- Bar under the middle of a wide drawer's 6 mm bottom panel. It also ties the drawer front, which is pulled at its middle, to the drawer back.
- Datum: lower edge of the drawer box, rear face of the front.
- The panel's underside is 18 mm up. There is 25 mm of free height below the panel.
- The front has a cam bolt, 34 mm long, 9 mm up; its cam is 15 mm in diameter.
- The drawer back's near face is 420 mm behind the front. A 4 mm screw comes through it 9 mm up and stands out 17 mm.
- Loads: 50 N of clothes spread along it, and about 85 N lengthwise when the drawer is jerked.
- Put in at home with a screwdriver, after the panel.
- 4,500 a year.

A plain bar of 18 mm MDF, 50 mm wide and 420 mm long, fills the height between the panel and the lower edge of the box, so nothing hangs below the drawer.

Under 50 N spread along it, the bar sags 5 × 50 × 420³ / (384 × 3,000 × 24,300) = 0.7 mm, little enough to keep the panel supported. Creep will add to that.

The front joint must resist a pull, so the cam bolt runs into an 8 mm hole in the bar's end. The cam drops into a 15 mm bore in the underside, 34 mm back and 13.5 mm deep, where a screwdriver reaches it once the panel is in place. A width of 50 mm leaves 17.5 mm of board on each side of that bore.

The rear end has a 19 mm pilot for the screw. The bar is sawn and bored, with no grooves or shaped edges, and painted.

CAD program (OpenSCAD, mm):

```openscad
// Stiffener.

$fn = 96;

BOARD = 18;
BOX_L = 450;
BOX_TAIL = 12;
STIFFENER_W = 50;
CAM_D = 15;
CAM_AT = 34;
// the Minifix 15 drilling pattern for the board
CAM_DEPTH = 13.5;
BOLT_WAY_D = 8;
PILOT_D = 0.7 * 4;
PILOT_DEPTH = 19;
BOX_IN_L = BOX_L - BOX_TAIL - BOARD;

eps = 0.01;

module cam_bore() {
    translate([0, CAM_AT, -eps])
        cylinder(d = CAM_D, h = CAM_DEPTH + eps);
}

module bolt_way() {
    translate([0, -eps, BOARD / 2])
        rotate([-90, 0, 0])
            cylinder(d = BOLT_WAY_D, h = CAM_AT + eps);
}

module pilot() {
    translate([0, BOX_IN_L + eps, BOARD / 2])
        rotate([90, 0, 0])
            cylinder(d = PILOT_D, h = PILOT_DEPTH + eps);
}

module stiffener() {
    difference() {
        translate([-STIFFENER_W / 2, 0, 0])
            cube([STIFFENER_W, BOX_IN_L, BOARD]);
        cam_bore();
        bolt_way();
        pilot();
    }
}

stiffener();
```
